- Adds lift at the front of a pool robot to balance its brush: at least 0.6 N in water from each float.
- Datum: midway between two pegs, level with the crown of the curved brush housing, which falls away rearward; x across the robot, y rearward, z up.
- Pegs: at x ±24 mm, 11.8 mm in diameter at z 0 and 11.2 mm at their tops, z 27 mm.
- Room: 29 mm ahead of the datum, 24 mm behind it, 39 mm to either side; 55 mm upward.
- It must stay put when the robot is turned over, and come off without tools.
- Submerged to 2.5 m in chlorinated water for two hours at a time.
- 40,000 a year.

Lift sets the volume. A block 72 × 28 × 44 mm, less its peg holes, displaces about 76 cm³. At 0.1 g/cm³ it weighs 8 g, so it lifts 68 g, or 0.67 N.

The foam must be closed-cell, or it would soak and lose that lift. It is expanded in a shut mould, which gives the block a skin and forms the holes at once. Sides with 1.5° of draft and rounded corners let it out.

The two blind holes start at 11.2 mm and are 29 mm deep. They are about 0.6 mm tighter than the pegs, so the foam grips by itself and needs no screw or glue. Lift lost to compression at 2.5 m is still to be measured.

The model, in OpenSCAD:

```openscad
// Float. .

$fn = 96;

SIDES = [1, -1];
DRAFT = 0.6;
FLOAT_SIZE = [72, 28, 44];
FLOAT_PEG_X = 24;
FLOAT_PEG_D = 12;
FLOAT_DRAFT = 1.5;
FLOAT_CORNER_R = 7;
FLOAT_TOP_R = 4;
ARC_STEPS = 24;
eps = 0.01;

// A round corner of radius r at the foot, narrowing by the draft, its top edge rounded by top_r.
module corner(r, h, draft, top_r) {
    x = r - (h - top_r) * tan(draft) - top_r / cos(draft);
    rotate_extrude()
        polygon(concat(
            [[0, 0], [r, 0]],
            [for (i = [0 : ARC_STEPS])
                let (a = draft + (90 - draft) * i / ARC_STEPS)
                [x + top_r * cos(a), h - top_r + top_r * sin(a)]],
            [[0, h]]
        ));
}

// A round hole of diameter d at z = 0, narrowing by the draft toward its end at depth h.
module peg_hole(d, h, draft = DRAFT) {
    translate([0, 0, -eps])
        cylinder(h = h + eps, r1 = d / 2 + eps * tan(draft), r2 = d / 2 - h * tan(draft));
}

difference() {
    hull()
        for (i = SIDES, j = SIDES)
            translate([i * (FLOAT_SIZE[0] / 2 - FLOAT_CORNER_R), j * (FLOAT_SIZE[1] / 2 - FLOAT_CORNER_R), 0])
                corner(FLOAT_CORNER_R, FLOAT_SIZE[2], FLOAT_DRAFT, FLOAT_TOP_R);

    for (s = SIDES)
        translate([s * FLOAT_PEG_X, 0, 0])
            peg_hole(FLOAT_PEG_D - 0.8, 29);
}
```
